A satellite sheds heat through plates round its hull. This one covers the flank beneath a folded solar wing. Azimuth 90° is the wing's; heights are along the hull from the aperture, radii from its axis.

- Heat: at least 200 W to dark sky from coolant at 300 K.
- An 8 mm coolant pipe on a 1,224 mm radius runs behind the plate, with 1 mm of filler: at height 4,895 mm up to azimuth 75°, down to 4,635 mm, and on at that height past 125°.
- Two 12 mm rails, at azimuths 65° and 115°, run from 4,920 to 5,440 mm. Their M6 threads are 30 mm from each end.
- Neighbouring plates end at azimuths 53° and 127°.
- At height 4,826 mm, azimuth 90°, a 44 mm catcher on the wing passes through the plate and leaves as the wing opens, drifting about 6 mm. A 60 mm release nut sits behind.

Two a year.

The heat enters near the lower edge and must spread up the plate, so conduction counts as much as area. I use 6 mm 5052-H32, rolled to 1,235 mm outside radius and painted white.

From azimuth 55° to 125° and height 4,600 to 5,480 mm it has 1.3 m². At 300 K and an emissivity of 0.88 that could shed 530 W. The far edge is up to 845 mm from the pipe, which cuts the effect to about 0.45, or some 240 W, still to be tested.

The inside lies at 1,229 mm, 1 mm above the pipe, for the filler. Four 6.6 mm holes meet the rails' threads. At 21 kg and 4.3 g each screw carries about 225 N.

A 70 mm hole at the wing's hold-down gives the catcher 13 mm all round, more than its drift, and leaves the nut reachable. The edges of the plate's rim and of this hole are broken by 0.3 mm; the four screw holes are drawn sharp and are deburred after drilling. The sides keep 2° from their neighbours.

CAD program (build123d, mm):

```python
"""Radiator side."""

from math import acos, cos, radians, sin, tan
from build123d import *

EDGE_BREAK = 0.3
CLEAR = {3: 3.4, 4: 4.5, 5: 5.5, 6: 6.6, 8: 9, 16: 17.5}
RING = 12
RING_FRAMES = {"Payload frame low": ("payload", 3250, 110), "Payload frame high": ("payload", 3500, 110), "Instrument frame low": ("instrument", 4820, 80),
               "Instrument frame high": ("instrument", 5290, 110), "Service frame": ("service", 5884, 60), "Cone frame": ("cone", 3969, 100)}  # section, z, width
PLATE_T, RAIL_END = 6, 30
RAILS = {"Band rail long": (5660, 6400), "Band rail short": (6135, 6400), "Radiator rail high": (5150, 5490), "Radiator rail middle": (4920, 5440),
         "Radiator rail low": (4660, 5070), "Screen rail": (800, 1400)}  # from z to z
PLATES = {
    "Band left": (1360, [(-85.5, -18.1, 6100, 6525), (-44, -18.1, 5625, 6100)], {-30: "Band rail long", -77.5: "Band rail short"}),
    "Band right": (1360, [(-17.9, 85.5, 6100, 6525), (-17.9, 44, 5625, 6100)], {-10: "Band rail long", 35: "Band rail long", 77.5: "Band rail short"}),
    "Radiator upper": (1235, [(-53, -27.5, 5114, 5530)], dict.fromkeys((-47.5, -32.5), "Radiator rail high")),
    "Radiator lower": (1235, [(-53, -7, 4620, 5106), (-53, -18.5, 4490, 4620)], dict.fromkeys((-47.5, -12.5), "Radiator rail low")),
    "Radiator stepped": (1235, [(9, 53, 5325, 5530), (7, 53, 5165, 5325), (7, 51, 5115, 5165), (7, 53, 4875, 5115)], dict.fromkeys((12.5, 47.5), "Radiator rail middle")),
    "Radiator side": (1235, [(55, 125, 4600, 5480)], dict.fromkeys((65, 115), "Radiator rail middle")),
}
ROOT_X = 1425
HOLD_DOWNS = {"high": "Instrument frame low", "low": "Payload frame low"}
CATCHER_WAY = 70


def sind(a):
    return sin(radians(a))


def cosd(a):
    return cos(radians(a))


def polar(r, azimuth):
    return r * sind(azimuth), -r * cosd(azimuth)


def rounded(points, closed=True):
    """Edges through corners (x, y), (x, y, radius) or (x, y, -chamfer)."""
    spots, runs = [Vector(p[0], p[1]) for p in points], []
    for k, (p, at) in enumerate(zip(points, spots)):
        if len(p) < 3 or not p[2]:
            runs.append((at, at, None))
            continue
        back, on = (spots[k - 1] - at).normalized(), (spots[(k + 1) % len(spots)] - at).normalized()
        half = acos(back.dot(on)) / 2
        cut = p[2] / tan(half) if p[2] > 0 else -p[2]
        a, b = at + back * cut, at + on * cut
        runs.append((a, b, Edge.make_three_point_arc(a, at + (back + on).normalized() * (p[2] / sin(half) - p[2]), b) if p[2] > 0 else Edge.make_line(a, b)))
    edges = []
    for k, (_, b, corner) in enumerate(runs):
        edges += [corner] if corner else []
        a = runs[(k + 1) % len(runs)][0]
        if (closed or k < len(runs) - 1) and (a - b).length > 1e-6:
            edges.append(Edge.make_line(b, a))
    return edges


def outline(points, plane=Plane.XZ):
    with BuildSketch(plane) as sketch:
        add(Face(Wire(rounded(points))))
    return sketch.sketch


def holes(d, spots, along, depth):
    with Locations(*[Plane(at, z_dir=along) for at in spots]):
        Cylinder(d / 2, depth, align=(Align.CENTER, Align.CENTER, Align.MIN), mode=Mode.SUBTRACT)


def rims(plate, panels=1):
    """The cut edges on both broad sides of a plate; panels counts its flats and bends."""
    edges = [edge for face in plate.faces().sort_by(SortBy.AREA)[-2 * panels:] for edge in face.edges()]
    return [edge for edge in edges if edges.count(edge) == 1]


def opening_rims(plate):
    """Of the largest opening in a plate or a tube's wall."""
    return [edge for face in plate.faces().sort_by(SortBy.AREA)[-2:] for edge in face.inner_wires().sort_by(SortBy.LENGTH)[-1].edges()]


OUT = (1, 0, 0)


def rail_screws(rails):
    return [(a, z) for a, name in rails.items() for z in (RAILS[name][0] + RAIL_END, RAILS[name][1] - RAIL_END)]


def hold_down(level):
    """A release nut's section and z, on the hull's +x side."""
    section, z, _ = RING_FRAMES[HOLD_DOWNS[level]]
    return section, z + RING / 2


def curved_plate(r, fields, rails=None, t=PLATE_T, dressed=True):
    with BuildPart() as part:
        for a0, a1, z0, z1 in fields:
            side = Plane((0, 0, 0), x_dir=(*polar(1, a0), 0), z_dir=(*polar(1, a0 - 90), 0))
            revolve(outline([(r - t, z0), (r, z0), (r, z1), (r - t, z1)], side), Axis.Z, a1 - a0)
        if dressed:
            chamfer(rims(part), EDGE_BREAK)
        for a, z in rail_screws(rails or {}):
            holes(CLEAR[6], [(*polar(r + 1, a), z)], (*polar(-1, a), 0), PLATE_T + 2)
    return part.part


with BuildPart() as part:
    add(curved_plate(*PLATES["Radiator side"]))
    holes(CATCHER_WAY, [(0, 0, hold_down("high")[1])], OUT, ROOT_X)  # over the release nut
    chamfer(opening_rims(part), EDGE_BREAK)

result = part.part
```
